We need a removable lid for the outer side of a wafer flipper's tower, 80 a year. Behind it lie belts and air fittings that are serviced from here.

Measure from the flip axis, x across and y up, in mm. The tower's hood is 112 wide, with a round top of radius 56 about the axis and straight sides down to y −330.7; the base plate begins at −331. Its rim is 6 wide and leaves an opening 100 across. M2.5 threads, 8 deep, lie at x ±46, y −35, −175 and −315. The hood's own screws sit in 8 mm counterbores 10 above each thread and should be hidden.

A hose elbow stands on the flip axis and ends 1.1 below the rim. It must not be touched when someone leans on the lid with 50 N while wiping it with alcohol. Nothing should catch the cloth.

The lid is a flat sheet with the hood's outline, so the edges run flush and the hood's screws disappear under it. It is laser-cut from 5052 aluminium; there is nothing to bend.

Thickness follows from the elbow 1.1 mm behind it. Taken as a strip resting on both walls, 100 mm apart, a 1.9 mm sheet has a plate stiffness of 70,000 × 1.9³ / (12 × 0.89) = 45,000 N mm. Under 50 N in the middle it gives 0.017 × 50 × 100² / 45,000 = 0.19 mm. A 1 mm sheet would give seven times that, more than the whole gap.

The same thickness takes flush screws. An M2.5 countersink, 5.6 mm wide over a 2.9 mm hole, is 1.35 mm deep and leaves 0.55 mm of straight hole below. So no head stands in the way of a cloth, and six screws free the whole side of the tower.

The model, in build123d:

```python
"""Tower panel."""

from build123d import *

SEAM = 0.3  # between a cover and what it meets
CLEAR = {2: 2.4, 2.5: 2.9, 3: 3.4, 4: 4.5, 5: 5.5, 6: 6.6, 8: 9}
SINK = 2.24  # an ISO 10642 head, in diameters
BASE_T = 16
FLIP_Z = 347
TOWER_H = FLIP_Z - BASE_T
HOOD_R = 56
HOOD_SCREW_X, HOOD_SCREW_Y = 46, (-25, -165, -305)
HOOD_SCREWS = [(x, y) for y in HOOD_SCREW_Y for x in (-HOOD_SCREW_X, HOOD_SCREW_X)]
PANEL_T = 1.9
PANEL_STEP = 10  # from a hood screw to its panel screw
PANEL_SCREWS = [(x, y - PANEL_STEP) for x, y in HOOD_SCREWS]


def arch(radius, drop):
    """A tower's outline: round about the origin, straight below it."""
    with BuildSketch() as figure:
        Circle(radius)
        Rectangle(2 * radius, drop, align=(Align.CENTER, Align.MAX))
    return figure.sketch


def level(points, z):
    return [Pos(x, y, z) for x, y in points]


def countersunk(size, depth=None):
    CounterSinkHole(CLEAR[size] / 2, SINK * size / 2, depth, 90)


with BuildPart() as panel:
    extrude(arch(HOOD_R, TOWER_H - SEAM), PANEL_T)
    with Locations(*level(PANEL_SCREWS, PANEL_T)):
        countersunk(2.5)

result = panel.part
```
